The owner lifts a pool robot out of the water by this handle, with the hull still full. Coordinates: x from the middle, y rearward, z up from the ground.

- The hull's top is at z = 233 + 0.078 y, and a cover on it is 3.5 mm higher. In the middle, round y = 0 to 40, the cover has a dish 8 mm deep for the fingers.
- Four cups in the hull's top, 8.5 mm across and 4 mm deep, at (±103, 23) and (±117, 52). ST4.2 x 19 screws come up through their 3 mm floors.
- A separate liner closes the grip from below. Two ST2.9 screws at (±52, 12) hold it, seated at z = 269.
- Load: 150 N upward at the middle.
- At least 30 mm for the fingers under the liner.
- Sun and chlorinated water; it must neither trap air nor hold water.
- 40,000 a year.

A solid grip this thick would sink and cool slowly. The handle is therefore an injection-moulded half shell with 2.5 mm walls, open below, where the liner closes it. ASA stands the sun.

The grip is 28 mm wide. With the liner it is 22 mm high, centred at z = 272, which leaves 32 mm over the dish. Toward the feet it widens to about 40 mm and spreads over the four cups.

The half shell alone would be weak in bending, so two ribs run from foot to foot and reach down into the liner's hollow. As a beam just resting on its feet it sees 150 x 220/4 = 8.3 N m, or roughly 28 MPa at the lower edges of the ribs; a pull test must confirm that.

Four bosses stand in the cups, which take side loads. The pull acts at y = 7, ahead of all four screws, so the front pair carries 150 x (52 - 7)/(52 - 23) = 233 N, or 116 N a screw, and the rear bosses press down into their cups with 83 N. Round the 16 mm of a screw's thread in the boss, 116 N is only 0.6 MPa of shear. The feet end 0.2 mm above the cover, so the load goes into the hull and not into the cover.

Three 2.6 mm holes in the top let air out as the handle dips under water, but all three lie between the two long ribs. Ahead of the front rib and behind the rear one, about 2 cm3 of air each would stay caught under the top, so each of these two spaces has a 2 mm hole of its own through the top, at (20, -1) and (-20, 17.6).

CAD program (FreeCAD, mm):

```python
"""Handle."""

import math

import FreeCAD as App
import Part
from FreeCAD import Vector

WALL = 2.5
DRAFT = 0.6
BOSS = 8.6
PILOT = 3.3
SMALL_BOSS = 6.2
SMALL_PILOT = 2.3
SIDES = (-1, 1)


def slope(angle):
    return math.tan(math.radians(angle))


def strut(a, b, t):
    """The plan of a rib of thickness t from a to b."""
    dx, dy = b[0] - a[0], b[1] - a[1]
    k = t / 2 / math.hypot(dx, dy)
    u, v = -dy * k, dx * k
    return [(a[0] - u, a[1] - v), (b[0] - u, b[1] - v), (b[0] + u, b[1] + v), (a[0] + u, a[1] + v)]


def mirrored(half):
    """A whole outline from the corners of its right half."""
    return [*half, *((-p[0], *p[1:]) for p in half[::-1] if p[0])]


def paired(spots):
    return [(s * p[0], *p[1:]) for p in spots for s in SIDES]


def inset(corners, by):
    """Counterclockwise corners (x, y) moved inward by one distance."""
    normals = []
    for a, b in zip(corners, corners[1:] + corners[:1]):
        normals.append(Vector(a[1] - b[1], b[0] - a[0], 0).normalize())
    out = []
    for k, p in enumerate(corners):
        a, b = normals[k - 1], normals[k]
        move = (a + b) * (by / (1 + a.dot(b)))
        out.append((p[0] + move.x, p[1] + move.y))
    return out


def outline(corners, h=0):
    """A closed wire at height h through corners (x, y)."""
    points = [Vector(x, y, h) for x, y in corners]
    return Part.makePolygon([*points, points[0]])


def prism(corners, h0, h1, draft=DRAFT):
    """The outline at h0, drawn to h1; it narrows by the draft."""
    narrowed = inset(corners, abs(h1 - h0) * slope(draft))
    return Part.makeLoft([outline(corners, h0), outline(narrowed, h1)], True, True)


def peg(d, h0, h1, at):
    """A boss of diameter d at h0 that narrows down to h1."""
    return Part.makeCone(d / 2 - (h0 - h1) * slope(DRAFT), d / 2, h0 - h1, Vector(at[0], at[1], h1))


def rod(d, h0, h1, at):
    return Part.makeCylinder(d / 2, h1 - h0, Vector(at[0], at[1], h0))


def pilot(d, mouth, floor, at):
    """A cored screw hole with a lead-in, d across at its mouth."""
    taper = (floor - mouth) * slope(DRAFT)
    profile = [(0, mouth - 1), (d / 2 + 0.4, mouth - 1), (d / 2 + 0.4, mouth), (d / 2, mouth + 0.4), (d / 2 - taper, floor),
               (0, floor), (0, mouth - 1)]
    face = Part.Face(Part.makePolygon([Vector(at[0] + r, at[1], z) for r, z in profile]))
    return face.revolve(Vector(at[0], at[1], 0), Vector(0, 0, 1), 360)


def spline(points, **options):
    curve = Part.BSplineCurve()
    curve.interpolate(Points=points, **options)
    return curve.toShape()


def blend(stations, values, s):
    """The value at s on a smooth curve through the stations that never overshoots them."""
    rates = [(b - a) / (q - p) for a, b, p, q in zip(values, values[1:], stations, stations[1:])]
    slopes = [rates[0], *(2 * p * q / (p + q) if p * q > 0 else 0 for p, q in zip(rates, rates[1:])), rates[-1]]
    k = min(max(sum(s >= p for p in stations) - 1, 0), len(rates) - 1)
    h = stations[k + 1] - stations[k]
    t = (s - stations[k]) / h
    return (1 + 2 * t) * (1 - t) ** 2 * values[k] + t * (1 - t) ** 2 * h * slopes[k] + t * t * (3 - 2 * t) * values[k + 1] + t * t * (t - 1) * h * slopes[k + 1]


RIM_Z, RIM_RISE = 233, 0.078  # the hull's top is a plane that rises rearward
HANDLE_SCREWS, LINER_SCREWS = paired([(103, 23), (117, 52)]), paired([(52, 12)])
SPIGOT = 4
BOW = [  # the handle: x, y and z of its middle, half its width, half its height
    (0, 7, 272, 14, 11), (42, 10, 271, 14, 11), (76, 17, 267, 15, 11.5), (95, 26, 259, 18, 13), (112, 37, 247, 21, 15), (126, 46, 235, 19, 13),
    (136, 51, 227, 12, 9)]


def rim_z(y):
    return RIM_Z + RIM_RISE * y


def under_rim(up=0):
    corners = [(-120, -50), (420, -50), (420, rim_z(420) + up), (-120, rim_z(-120) + up), (-120, -50)]
    return Part.Face(Part.makePolygon([Vector(-260, y, z) for y, z in corners])).extrude(Vector(520, 0, 0))


def handle_seat(at):
    return rim_z(at[1]) - SPIGOT


def bow(less=0):
    """The handle's body, lofted across the robot through rounded sections."""
    stations = [-row[0] for row in BOW[:0:-1]] + [row[0] for row in BOW]
    columns = list(zip(*(BOW[:0:-1] + BOW)))[1:]
    arch = [(-1, 0), (-0.93, 0.45), (-0.66, 0.85), (0, 1), (0.66, 0.85), (0.93, 0.45), (1, 0)]
    sections = []
    for k in range(-14, 15):
        x = BOW[-1][0] * k / 14
        y, z, wide, high = (blend(stations, column, x) for column in columns)
        lean = [math.hypot(1, (blend(stations, column, x + 1) - blend(stations, column, x - 1)) / 2) for column in columns[:2]]
        wide, high = wide - less * lean[0], high - less * lean[1]
        sections.append(Part.Wire([spline([Vector(x, y + s * u * wide, z + s * v * high) for u, v in arch],
                                          Parameters=[0.0, 1.0, 2.0, 3.3, 4.6, 5.6, 6.6]) for s in SIDES]))
    return Part.makeLoft(sections, True, False, False, 8)


def under_bow(up=0):
    """All that lies below the handle's seam."""
    stations, heights = [-row[0] for row in BOW[:0:-1]] + [row[0] for row in BOW], [row[2] for row in BOW[:0:-1] + BOW]
    line = [Vector(x, 150, blend(stations, heights, x) + up) for x in (BOW[-1][0] * k / 14 for k in range(-14, 15))]
    corners = [line[-1], Vector(230, 150, line[-1].z), Vector(230, 150, 150), Vector(-230, 150, 150), Vector(-230, 150, line[0].z), line[0]]
    edge = Part.Wire([spline(line), *(Part.LineSegment(a, b).toShape() for a, b in zip(corners, corners[1:]))])
    return Part.Face(edge).extrude(Vector(0, -250, 0))


FOOT_UP = 3.7  # the handle's feet stand just clear of the front cover; its bosses carry it
LINER_Z = 267
BOW_RIB = 7


def bow_ribs():
    """Two ribs run from foot to foot and reach down into the liner; a third ties the bosses of each foot."""
    stations, middle = [row[0] for row in BOW], [row[1] for row in BOW]
    ribs = [strut(front, rear, 2.4) for front, rear in zip(HANDLE_SCREWS[:2], HANDLE_SCREWS[2:])]
    for s, end, foot in zip(SIDES, (85, 100), HANDLE_SCREWS[1::2]):
        line = [*((x, blend(stations, middle, x) + s * BOW_RIB) for x in (end * k / 4 for k in range(5))), foot]
        ribs.append(mirrored([*((x, y - 1.15) for x, y in line), *((x, y + 1.15 + 0.005 * x) for x, y in line[::-1])]))
    solids = [prism(rib, 286, 236, 0.55) for rib in ribs]
    return solids[0].fuse(solids[1:])


inside = bow(WALL / 2)
handle = bow().cut(bow(WALL))
handle = handle.cut(under_bow(0.05))
handle = handle.fuse(bow_ribs().cut(under_bow(0.3).cut(bow(WALL + 0.2))).common(inside))
handle = handle.cut(under_rim(FOOT_UP))

boss_room = inside.fuse(under_bow(2))
handle = handle.fuse([peg(BOSS + 0.4, 272, handle_seat(at), at).common(boss_room) for at in HANDLE_SCREWS])
handle = handle.fuse([peg(SMALL_BOSS + 0.2, 288, LINER_Z + 2, at).common(inside) for at in LINER_SCREWS])
handle = handle.cut([*(pilot(PILOT, handle_seat(at), handle_seat(at) + (32.5 if at[1] < 40 else 19.5), at) for at in HANDLE_SCREWS),
                     *(pilot(SMALL_PILOT, LINER_Z + 2, LINER_Z + 11.5, at) for at in LINER_SCREWS)])
handle = handle.cut([rod(2.6, 270, 290, at) for at in [(0, 5), *paired([(68, 13)])]])  # vents between the long ribs
handle = handle.cut([rod(2, 270, 290, at) for at in [(20, -1), (-20, 17.6)]])  # vents ahead of the front rib and behind the rear one

result = handle
Part.show(result)
```
